- Top flange of a pedestal that hangs under a slewing ring and carries a suction frame. Datum: the ring's axis and its lower face.
- Only the inner ring turns with this part: bore 210, face out to 297, M12 threads on a circle of 240, eight of them free, at 22.5 degrees and every 45 from there.
- The outer ring, from 298 to 380, must not be touched. Its screw heads are sunk in its lower face.
- Below, a tube of 180 x 8 and eight ribs are welded on. The ribs stand at 0 degrees and every 45, and reach a radius of 172.
- A hose and a cable pass through the middle, within a circle of 80.
- Hanging load 7 kN; torque up to 900 N m.
- 120 a year. Shop dust.

Welding a tube and eight ribs to a disc will pull it out of flat, so the fitting faces must come last. I laser-cut the blank from S235 plate, weld the pedestal, and then mill the land and spigot and drill the holes in that one weldment.

The land is 280 across, on the inner ring only. Outside it the disc is milled 2 lower and runs on to 380. It covers the ring's joint and screws without rubbing. A spigot of 209.8, 5 high, centres the frame.

The disc is 15 thick at the land and 13 at the rim, with the ribs close behind it. Eight holes of 13.5 lie midway between the ribs, where a driver reaches them from below. Their friction, about 4.6 kN m, far exceeds 900 N m. The centre hole is 120. Six drain holes of 6.6 sit inside the tube.

The model, in FreeCAD:

```python
"""Turntable, the way up it hangs. z = 0 is its own lower face; the ring's lower face, the brief's datum, lies at z = 15."""

import math
import FreeCAD as App
import Part
from FreeCAD import Vector

RING_BORE = 210
RING_D = 380
RING_HOLES = 16
RING_IN_PCD = 240
PILOT_H = 5
DISC_T, DISC_LAND, DISC_RELIEF, DISC_HOLE, DRAIN_PCD = 15, 280, 2, 120, 146
CLEAR = {4: 4.5, 5: 5.5, 6: 6.6, 8: 9, 10: 11, 12: 13.5, 16: 17.5}
EDGE_BREAK = 0.4  # on both edges of the rim, which hands meet
PILOT_PLAY = 0.2


def circle_of(diameter, count, start=0):
    return [(diameter / 2 * math.cos(a), diameter / 2 * math.sin(a)) for a in (math.radians(start + 360 * k / count) for k in range(count))]


def half_section(*corners):
    """Half the section of a round piece, from corners (diameter, z) or (diameter, z, chamfer)."""
    points, outline = [Vector(c[0] / 2, 0, c[1]) for c in corners], []
    for k, (corner, point) in enumerate(zip(corners, points)):
        neighbours = points[k - 1], points[(k + 1) % len(points)]
        outline += [point + (n - point).normalize() * corner[2] for n in neighbours] if len(corner) > 2 else [point]
    return Part.Face(Part.makePolygon(outline + outline[:1]))


DISC_HOLES = circle_of(RING_IN_PCD, RING_HOLES // 2, 360 / RING_HOLES)


def make_turntable():
    section = half_section((DISC_HOLE, 0), (RING_D, 0, EDGE_BREAK), (RING_D, DISC_T - DISC_RELIEF, EDGE_BREAK), (DISC_LAND, DISC_T - DISC_RELIEF), (DISC_LAND, DISC_T), (RING_BORE - PILOT_PLAY, DISC_T), (RING_BORE - PILOT_PLAY, DISC_T + PILOT_H), (DISC_HOLE, DISC_T + PILOT_H))
    disc = section.revolve(Vector(0, 0, 0), Vector(0, 0, 1), 360)
    height = DISC_T + PILOT_H + 2
    holes = [Part.makeCylinder(CLEAR[12] / 2, height, Vector(x, y, -1)) for x, y in DISC_HOLES]
    holes += [Part.makeCylinder(CLEAR[6] / 2, height, Vector(x, y, -1)) for x, y in circle_of(DRAIN_PCD, 6)]  # drains
    return disc.cut(holes)


result = make_turntable()
Part.show(result)
```
